A lifting rack, 24 x 24 mm and 1,340 long, needs a true seat on the raw face of a 100 mm square steel tube with a 10 mm wall. From the rack's middle and back, its sixteen M6 screws stand every 83.3 mm, 9 mm in from the back, with a 6 mm dowel in the same line 583.3 mm above the middle; a thrust block sits on the same seat directly above the rack, 22 mm long with one M6 screw at its centre. The pinion's end face turns 5 mm from the tube, beside the rack. Tooth forces reach 3.9 kN along the rack, 1.5 kN toward its back and, as the teeth are helical, 1.4 kN off the seat, and 120 are made a year.

The tube's own face is neither flat nor straight enough for a rack, so a strip is welded on and milled afterwards. S235 flat bar suits both steps. Stress relief comes between them, or the seat would move as the weld's stress is cut free.

The finished strip is 4 mm thick, which leaves the pinion 1 mm. It is 1,362 mm long: the rack's 1,340 plus 22 for the thrust block.

Behind the rack stands a ridge, 4 mm wide and 3.5 high. The 1.5 kN that pushes the teeth apart presses the rack against it, so the screws needn't hold that sideways, and it sets the rack straight during assembly. The 1.4 kN that pulls the rack off its seat is left to the screws.

Four millimetres are too few for an M6 thread, so the holes go through and continue in the tube's wall, 14 mm in all. The dowel's hole is reamed to 5.97 mm for a press fit. One dowel is enough to fix the rack lengthwise.

The model, in FreeCAD:

```python
"""Rack pad."""

import FreeCAD as App
import Part
from FreeCAD import Vector

DOWN = Vector(0, 0, -1)
DOWEL_TIGHT = 5.97
RACK_S = 24
RACK_HOLE_Y = 9
RIDGE_H = 3.5
RACK_PAD_T, RACK_PAD_Y = 4, (-4, 26)  # welded under the rack and milled; it keeps the pinion 5 off the raw tube
Z_RACK_L = 1340
Z_RACK_PITCH = 250 / 3
END_BLOCK_H = 22


def row(pitch, count, middle=0):
    return [middle + pitch * (k - (count - 1) / 2) for k in range(count)]


def pair(pitch, middle=0):
    return row(pitch, 2, middle)


def drill(part, *sets):
    """Cuts sets of holes, each a diameter, a depth and the mouths, in the part."""
    return part.cut([Part.makeCylinder(d / 2, depth, Vector(*p), DOWN) for d, depth, at in sets for p in at])


def slab(xs, ys, zs):
    return Part.makeBox(xs[1] - xs[0], ys[1] - ys[0], zs[1] - zs[0], Vector(xs[0], ys[0], zs[0]))


Z_RACK_HOLES, Z_RACK_PINS = row(Z_RACK_PITCH, 16), pair(14 * Z_RACK_PITCH)
RACK_PAD_X = (-Z_RACK_L / 2 - END_BLOCK_H, Z_RACK_L / 2)  # along the rack, downward
RACK_PAD_HOLES = {
    "rack and end block": (6, RACK_PAD_T, [(x, RACK_HOLE_Y, RACK_PAD_T) for x in Z_RACK_HOLES] + [(RACK_PAD_X[0] + END_BLOCK_H / 2, RACK_S / 2, RACK_PAD_T)]),
    "rack dowel": (DOWEL_TIGHT, RACK_PAD_T, [(Z_RACK_PINS[0], RACK_HOLE_Y, RACK_PAD_T)])}
xs = RACK_PAD_X
ys = RACK_PAD_Y
ridge = (RACK_PAD_Y[0], 0)
t = RACK_PAD_T
holes = RACK_PAD_HOLES

pad = slab(xs, ys, (0, t))
pad = pad.fuse(slab(xs, ridge, (0, t + RIDGE_H))).removeSplitter()
pad = drill(pad, *holes.values())

result = pad
Part.show(result)
```
